The last gear stage of a robot's torch axis must reduce 5:1 with very little play, since play shows directly at the welding wire. This part is its small gear.

- Large gear: 90 teeth, module 0.7, 20° pressure angle, face 9 mm, on a centre distance of 37.8 mm.
- Shaft: ground seat of 6.02 mm, 15 mm long, ending at a bearing.
- The bearing's inner ring, 8 mm bore and about 10.5 mm outside, must be held by this part without its touching the outer ring.
- Along the shaft from that bearing, the large gear's teeth lie between 5.5 and 14.6 mm.
- Room round it: 18 mm bore.
- Torque at the large gear: 5 N m rated and 10 N m peak, reversing; grease lubrication.
- Quantity: 1,500 a year.

The ratio and the centre distance call for 18 teeth, which is also just enough to avoid undercut at 20°.

Play depends on run-out, so I avoid any step that could warp the teeth. The blank is turned from 42CrMo4 already heat-treated to about 300 HB, its bore is ground, and the teeth are hobbed last on a mandrel in that bore. Nothing is quenched afterwards.

The tooth force is 10 / 0.0315 = 317 N. Over the wheel's 9 mm face that bends the teeth to about 317 / (9 × 0.7 × 0.31) = 160 MPa, which this steel bears. The flanks are nearer their limit. At the rated 5 N m the force is 159 N, and they bear about 190 × 2.5 × √(159 / (9 × 12.6) × 6 / 5) = 620 MPa, of about 760 that unhardened steel of 300 HB lasts at. The peaks take them to 870 MPa, which they stand only for short spells such as starts and stops.

The toothed part is 14 mm long, so it covers the wheel's face at both ends. A 1 mm nose, 10.4 mm across, bears on the bearing's inner ring alone. The 6 mm bore presses onto the 6.02 seat without a key, and leaves 2.4 mm of metal under the tooth roots.

The model, in build123d:

```python
"""T pinion. Pressed on its shaft, both ground to 0.005, where it holds five times its peak torque; its nose bears on the bearing's inner ring.
The teeth begin at z = 0; the bearing's face is at z = -1, and z runs away from it."""

import math
from types import SimpleNamespace
from build123d import *

DRAFT = 1.5
LEAD = 0.5
L_STOP = SimpleNamespace(at=(148, 116, 228), lean=26, root=20, side=172, low=196, top=264)  # sizes of another part, which don't shape this one
MODULE = 0.7
PINION_TEETH = 18
BACKLASH = 0.02
WAYS = {"+X": (1, 0, 0), "-X": (-1, 0, 0), "+Y": (0, 1, 0), "-Y": (0, -1, 0), "+Z": (0, 0, 1), "-Z": (0, 0, -1)}
ACROSS = {"+X": "+Y", "-X": "+Y", "+Y": "+X", "-Y": "+X", "+Z": "+X", "-Z": "+X"}
ORIGIN = (0, 0, 0)
FEATURES = []  # what the machines cut on the piece that was built last


def side(way, at=ORIGIN):
    """The plane through a point that looks along one of the ways."""
    return Plane(tuple(at), x_dir=WAYS[ACROSS[way]] if way in ACROSS else None, z_dir=WAYS[way])


def polar(r, degrees):
    return r * math.cos(math.radians(degrees)), r * math.sin(math.radians(degrees))


def outline(corners):
    """A face in XY from corners (u, v) or (u, v, radius)."""
    points, edges, ends = [Vector(*c[:2]) for c in corners], [], []
    for k, corner in enumerate(corners):
        p, r = points[k], corner[2] if len(corner) > 2 else 0
        a, b = (points[k - 1] - p).normalized(), (points[(k + 1) % len(points)] - p).normalized()
        half = math.radians(a.get_angle(b)) / 2
        ends.append((p + a * (r / math.tan(half)), p + (a + b).normalized() * (r / math.sin(half) - r), p + b * (r / math.tan(half))))
    for k, (start, middle, end) in enumerate(ends):
        if (start - ends[k - 1][2]).length > 1e-6:
            edges.append(Edge.make_line(ends[k - 1][2], start))
        if (end - start).length > 1e-6:
            edges.append(Edge.make_three_point_arc(start, middle, end))
    face = Face(Wire(edges))
    return face if face.normal_at().Z > 0 else -face


def spun(corners, way="+Z", at=ORIGIN):
    """A section of corners (r, z) revolved about an axis."""
    return Solid.revolve(outline(corners).moved(Plane.XZ.location), 360, Axis.Z).moved(side(way, at).location)


def cut(solids, **feature):
    """Takes solids off the piece in hand, and lists the feature for the machines."""
    FEATURES.append(SimpleNamespace(**feature))
    add(solids, mode=Mode.SUBTRACT, clean=False)


def stepped(start, steps, lead, outside):
    """The (r, z) corners of steps (diameter, up to z), with a lead-in on each edge that stands out."""
    corners, z, sign = [], start, 1 if outside else -1
    for k, (d, end) in enumerate(steps):
        falls = [sign * (d - steps[j][0]) / 2 if 0 <= j < len(steps) else 9 for j in (k - 1, k + 1)]
        first, last = ((fall if fall < lead + 0.45 else lead) if fall > 0 and d else 0 for fall in falls)
        corners += [(d / 2 - sign * first, z), (d / 2, z + first), (d / 2, end - last), (d / 2 - sign * last, end)]
        z = end
    return [c for k, c in enumerate(corners) if not k or math.dist(c, corners[k - 1]) > 1e-6]


def turned(start, outer, inner=(), lead=LEAD):
    """Adds a turned body about z: its outside and its bore as steps (diameter, up to z)."""
    outside, inside = stepped(start, outer, lead, True), stepped(start, inner or [(0, outer[-1][1])], lead, False)
    FEATURES.append(SimpleNamespace(kind="turned", way=None, start=start, outer=outer, inner=inner, lead=lead))
    revolve(outline(outside + inside[::-1]).moved(Plane.XZ.location), Axis.Z)


def ring(bore_d, d, z0, z1, edge=0):
    """A plain ring or disc about z."""
    return spun(stepped(z0, [(d, z1)], edge, True) + stepped(z0, [(bore_d, z1)], edge, False)[::-1])


def gear_outline(teeth):
    """Involute teeth of 20 degrees, the first one centred on x."""
    pitch, angle = MODULE * teeth / 2, math.radians(20)
    base, root, tip = pitch * math.cos(angle), pitch - 1.25 * MODULE, pitch + MODULE
    involute = lambda r: math.tan(a := math.acos(min(base / r, 1))) - a
    half = lambda r: math.degrees((math.pi * MODULE / 2 - BACKLASH) / 2 / pitch + involute(pitch) - involute(r))
    low = max(base, root)
    edges = []
    for k in range(teeth):
        at = lambda r, hand, tooth=k: polar(r, 360 * tooth / teeth + hand * half(r))
        edges += [Edge.make_three_point_arc(*(at(r, hand) for r in (low, (low + tip) / 2, tip))) for hand in (-1, 1)]
        edges += [Edge.make_line(at(root, hand), at(low, hand)) for hand in (-1, 1) if low > root]
        edges += [Edge.make_line(at(tip, -1), at(tip, 1)), Edge.make_line(at(root, 1), at(root, -1, k + 1))]
    return Face(Wire(edges))


WAYS["pad"] = tuple(Vector(0, 1, 0).rotate(Axis.Z, -DRAFT).rotate(Axis.X, L_STOP.lean))  # a direction that only that other part uses
PINION_W = 14


def teeth_on(teeth, z0, z1):
    """Hobs the blank in hand between two heights."""
    gaps = ring(0, MODULE * (teeth + 6), z0, z1).cut(Solid.extrude(gear_outline(teeth).moved(Pos(0, 0, z0)), (0, 0, z1 - z0)))
    cut(gaps, kind="teeth", way=None, teeth=teeth, z0=z0, z1=z1)


with BuildPart() as pinion:
    turned(-1, [(10.4, 0), (MODULE * (PINION_TEETH + 2), PINION_W)], [(6, PINION_W)], 0.2)
    teeth_on(PINION_TEETH, 0, PINION_W)

result = pinion.part
```
